The stator core of an eight-pole motor is a 65 mm stack of sheets, glued together. This job is the sheet.
- Rotor inside: 68.5 across, with 0.75 mm of air all round. It puts about 0.75 T into the gap under poles 37° wide.
- Field frequency: 200 Hz.
- Winding: twelve coils, one round each tooth, 52 turns of 0.85 mm wire. A 2.4 mm needle lays them through the slot mouths. Each slot is lined with 0.3 mm paper, folded to a 0.3 mm inside radius.
- Housing outside: aluminium, bored to 116 and shrunk on hot. Its corners are 2 mm thin and bear no more than 0.1 mm of interference.
- Housing keyway: 5 wide, reaching 60.3 from the axis, at 110° from the middle of one tooth.
- Torque to pass on: 26 Nm.
- Quantity: 1.56 million a year.

At 200 Hz, 0.5 mm M400-50A keeps iron loss reasonable, and at 1.56 million a year a progressive die cuts slots, bore and outline in turn.

The air gap fixes the bore at 70 mm. Teeth are 10.5 mm wide: one tooth pitch is 18.3 mm of bore, so 0.75 T in the gap becomes 18.3 × 0.75 / 10.5 = 1.3 T in the tooth. Behind the middle of a slot 7.5 mm of yoke remains, which carries half a pole at about 1.1 T. Both stay well below saturation.

That leaves a slot of about 170 mm² for 59 mm² of copper, with room for liner, wire gaps and the needle's lane. The mouth is 3 mm, 0.3 mm clear of the needle on each side. The two corners at each slot's floor have a 0.6 mm radius, to suit the paper's outer fold; the two behind the tooth tips are sharp, and the rounded fold clears them.

The outside is 116.1 mm, which uses the allowed interference. A tab 5.02 mm wide and 2 mm high fits tight in the keyway and holds the torque when heat loosens the shrink fit.

The part in CadQuery (millimetres):

```python
"""Stator lamination."""

import math
import cadquery as cq

STACK_D = 116
SHEET = 0.5
SLOTS = 12
BORE_D = 70
TOOTH_WIDE = 10.5
SLOT_MOUTH = 3
SLOT_FROM = 37
SLOT_TO = 50.5
HALF_PITCH = 180 / SLOTS
SHRINK_FIT = 0.1
STACK_TAB_TURN = 110
STACK_TAB_WIDE = 5
STACK_TAB_HIGH = 2
STACK_TAB_TIGHT = 0.02
LINER = 0.3
LINER_BEND_R = 0.3


def lean(length, degrees):
    return length * math.tan(math.radians(degrees))


def slot_half(depth):
    """Half the width of a slot, so far from the axis."""
    return lean(depth, HALF_PITCH) - TOOTH_WIDE / 2 / math.cos(math.radians(HALF_PITCH))


def slot_corners():
    side = [(BORE_D / 2 - 2, SLOT_MOUTH / 2), (SLOT_FROM, SLOT_MOUTH / 2), (SLOT_FROM, slot_half(SLOT_FROM)), (SLOT_TO, slot_half(SLOT_TO))]
    return [(x, -y) for x, y in side] + side[::-1]


slot = (
    cq.Workplane("XY")
    .polyline(slot_corners())
    .close()
    .extrude(SHEET)
    .edges("|Z and >X")
    .fillet(LINER_BEND_R + LINER)
)

stack_tab = (
    cq.Workplane("XY")
    .center(STACK_D / 2, 0)
    .rect(2 * STACK_TAB_HIGH, STACK_TAB_WIDE + STACK_TAB_TIGHT)
    .extrude(SHEET)
    .edges("|Z")
    .fillet(0.4)
    .rotate((0, 0, 0), (0, 0, 1), STACK_TAB_TURN)
)

lamination = (
    cq.Workplane("XY")
    .circle((STACK_D + SHRINK_FIT) / 2)
    .circle(BORE_D / 2)
    .extrude(SHEET)
)
for i in range(SLOTS):
    lamination = lamination.cut(slot.rotate((0, 0, 0), (0, 0, 1), (2 * i + 1) * HALF_PITCH))

result = lamination.union(stack_tab)
```
